In a 50 A breaker pole, the incoming wire is clamped on this conductor, and a flexible braid takes the current on to a delicate thermal strip. No wiring force may reach that strip.

Positions are from the clamping screw's axis and the wire face.
1. A cage 8.6 mm wide inside, with 9.05 mm of inside height of which the wire needs 6.8, presses the wire on with 1.8 kN. Bridge legs on the opposite face, 4.2 to 5.4 mm either side of the axis, react it.
2. The outer end wall stands 5.6 mm from the axis.
3. A wire pushed in by hand, 50 N, must stop between 7 and 8 mm inward of the axis.
4. The braid has a flat welded tab 7 mm wide. It leaves about 5 mm in front of the wire face, beyond the wire's end.
5. The shell can offer slots up to 6.1 mm either side of the mid-plane, and room to 8.9 mm in front of the wire face.

1,500,000 are needed each year.

One bent copper strip can be clamp, wire stop and weld base together. It is stamped from 2 mm copper, 7 mm wide, which at 50 A means 3.6 A/mm².

The clamping pad is 8 mm wide to guide the cage, and 10.8 mm long so that both bridge legs stand on it with their full thickness. Beyond the pad the strip turns through 90 degrees, across the wire's path. The face of this tail lies 7.5 mm inward of the screw and stops the wire. But the bend's inside radius catches the thickest wire first, as that wire fills the 6.8 mm right up to the wire face. With a plain radius of 2 mm, the strip's thickness, its square-cut end would stop only 5.5 mm inward, 1.5 mm short of the limit. So the inside radius is coined down to 0.4 mm, which lets that wire in to 7.1 mm. The braid is welded to the tail's back, so the joint is out of the wire's way.

At the tail's end two ears bring the width to 12 mm over a length of 3 mm. They sit in the shell's slots and pass the 50 N push into the plastic, so the tail is held at both ends. The tail ends 8.8 mm in front of the wire face. The piece is silver plated for the clamped joint.

The model, in OpenSCAD:

```openscad
// Bimetal tongue. Its tail is the wire's depth stop; a braid leads on from it, so that no force of wiring reaches the bimetal.
// Drawn where it lies in the pole: the screw's axis is at y = -35.5 and inward is +y; the wire face is at x = -17.7,
// with the wire on its +x side; the mid-plane is z = 0.

$fn = 96;

PLAY = 0.1;
CAGE_X = -13.7;
CAGE_T = 2;
CAGE_OPEN = 2.8;
STRIP_W = 7;
TONGUE_X = -18.7;
TONGUE_T = 2;
TONGUE_R = 0.4;  // inside the bend, coined: a plain bend would stop the thickest wire short
TONGUE_W = 8;
TONGUE_Y = [30.1, 40.9];  // its tip lies beyond the reach of the 12.5 probe of IP20
TONGUE_BACK = TONGUE_X - TONGUE_T / 2;
TONGUE_FACE = TONGUE_X + TONGUE_T / 2;
CAGE_FOOT = CAGE_X + CAGE_OPEN + CAGE_T + PLAY;
BUS_Y = 27;
TAIL_X = CAGE_FOOT - PLAY;
TAIL_EAR_L = 3;
TAIL_EAR_W = 12;

function arc(centre, radius, from, to, steps = $fn / 4) =
    [for (i = [0 : steps])
        let (a = from + (to - from) * i / steps)
        centre + radius * [cos(a), sin(a)]];

// A box from its corners in x and y, centred on z = 0.
module slab(x0, x1, y0, y1, width) {
    translate([x0, y0, -width / 2])
        cube([x1 - x0, y1 - y0, width]);
}

// The bent strip seen on edge, from its inside radius.
module strip_outline(radius) {
    bend = [TONGUE_FACE + radius, -BUS_Y - TONGUE_T / 2 - radius];
    polygon(concat(
        [[TONGUE_BACK, -TONGUE_Y[1]]],
        arc(bend, radius + TONGUE_T, 180, 90),
        [[TAIL_X, -BUS_Y + TONGUE_T / 2], [TAIL_X, -BUS_Y - TONGUE_T / 2]],
        arc(bend, radius, 90, 180),
        [[TONGUE_FACE, -TONGUE_Y[1]]]
    ));
}

module strip() {
    linear_extrude(STRIP_W, center = true)
        strip_outline(TONGUE_R);
}

module clamping_pad() {
    slab(TONGUE_BACK, TONGUE_FACE, -TONGUE_Y[1], -TONGUE_Y[0], TONGUE_W);  // not serrated
}

module tail_ear() {
    slab(TAIL_X - TAIL_EAR_L, TAIL_X, -BUS_Y - TONGUE_T / 2, -BUS_Y + TONGUE_T / 2, TAIL_EAR_W);
}

union() {
    strip();
    clamping_pad();
    tail_ear();
}
```
